Design the gear that turns the hollow shaft in a robot's forearm. Distances run rearward from the rear face of the shaft's ball bearing.

The shaft is 30 mm across and ends at 28 mm. Its low-form key, 8 mm wide, lies from 5 to 23 mm and stands 3 mm out of the shaft. The bearing is 30 × 42 × 7 mm, and its inner ring is 35.4 mm across; whatever touches the bearing must touch that ring only. The bearing sits 1 mm deep in the floor of the gear room, which is 89 mm across and closed by a plate at 30 mm.

The motor's pinion has 31 teeth of module 1.5, 20° pressure angle, from 3 to 17 mm, with its axis 64.5 mm away. The gear sees 5.4 N m at peak and 1,700 rpm, both ways, in grease. It has to come off the shaft rearward for service. Quantity: 300 yearly.

A centre distance of 64.5 mm and 31 pinion teeth leave 55 teeth here. The tip circle is 85.5 mm, so the room keeps 1.75 mm all round. The force is only 5.4 / 0.04125 = 131 N. The teeth are 12 mm wide and stay within the pinion's width.

In front, a collar 35.2 mm across and 4 mm long reaches into the bearing's recess and rests on the inner ring alone. Behind, a hub of 44 mm runs to the end of the shaft. It leaves 3.7 mm of steel over the keyway and gives an M4 set screw 7 mm of thread. The key carries the torque; the screw only stops the gear from moving along the shaft.

I use 16MnCr5: turned, tapped, broached and hobbed, then case-hardened with the M4 hole masked, as carbon would make its thread brittle. The 30.03 mm bore is ground afterwards, so the teeth run true to the shaft.

CAD program (CadQuery, mm):

```python
"""J4 wheel. z runs forward along the shaft, and the bearing's rear face lies at z = 20: a place that the brief puts so far rearward is at 20 less that distance."""

import math
import cadquery as cq

KEYWAY = {3: 1.4, 4: 1.8, 5: 2.3, 6: 2.8, 8: 3.3}  # DIN 6885-1: width and depth in the hub
J4_KEY = 8
EDGE = 0.5
BACKLASH = 0.12
MODULE, TEETH, LOW, HIGH = 1.5, 55, 4, 16
GEAR_FLOOR = 19
J4_WHEEL_BLANK = [(44, -8), (44, LOW), (85.5, LOW), (85.5, HIGH), (35.2, HIGH), (35.2, GEAR_FLOOR + 1),
                  (30.03, GEAR_FLOOR + 1), (30.03, -8)]
J4_SHAFT = 30


def cut_teeth(blank, m, teeth, low, high):
    """Cuts involute teeth of 20 degrees, with a tooth on +x."""
    r = m * teeth / 2
    base, root = r * math.cos(math.radians(20)), r - 1.25 * m

    def involute(radius):
        a = math.acos(min(base / radius, 1))
        return math.tan(a) - a

    def half_gap(radius):
        return (math.pi * m / 2 + BACKLASH) / (2 * r) - involute(r) + involute(radius)

    foot = max(root + 0.35 * m, base)
    flank = [(q * math.cos(half_gap(q)), q * math.sin(half_gap(q)))
             for q in (foot, (foot + r + 1.2 * m) / 2, r + 1.2 * m)]
    other = [(x, -y) for x, y in flank]
    root_y = flank[0][1] - 0.12 * m
    gap = (
        cq.Workplane("XY", origin=(0, 0, low))
        .moveTo(*flank[0])
        .threePointArc(flank[1], flank[2])
        .lineTo(*other[2])
        .threePointArc(other[1], other[0])
        .lineTo(root, -root_y)
        .lineTo(root, root_y)
        .close()
        .extrude(high - low)
        .val()
    )
    gaps = cq.Workplane("XY").polarArray(0, 180 / teeth, 360, teeth).eachpoint(lambda loc: gap.moved(loc))
    return blank.cut(gaps)


wheel = (
    cq.Workplane("XZ")
    .polyline([(d / 2, z) for d, z in J4_WHEEL_BLANK])
    .close()
    .revolve(360, (0, 0), (0, 1))
    .edges("<Z or >Z")
    .chamfer(EDGE)
    .edges("%CIRCLE")
    .edges(cq.selectors.RadiusNthSelector(-1))
    .chamfer(EDGE)
)

keyway = cq.Workplane("XY", origin=(0, 0, -8)).box(
    J4_SHAFT / 2 + KEYWAY[J4_KEY], J4_KEY, GEAR_FLOOR + 1 + 8, centered=(False, True, False)
)
screw = cq.Workplane("YZ", origin=(-22, 0, -2)).circle(4 / 2).extrude(22 - 14)

result = cut_teeth(wheel.cut(keyway).cut(screw), MODULE, TEETH, LOW, HIGH)
```
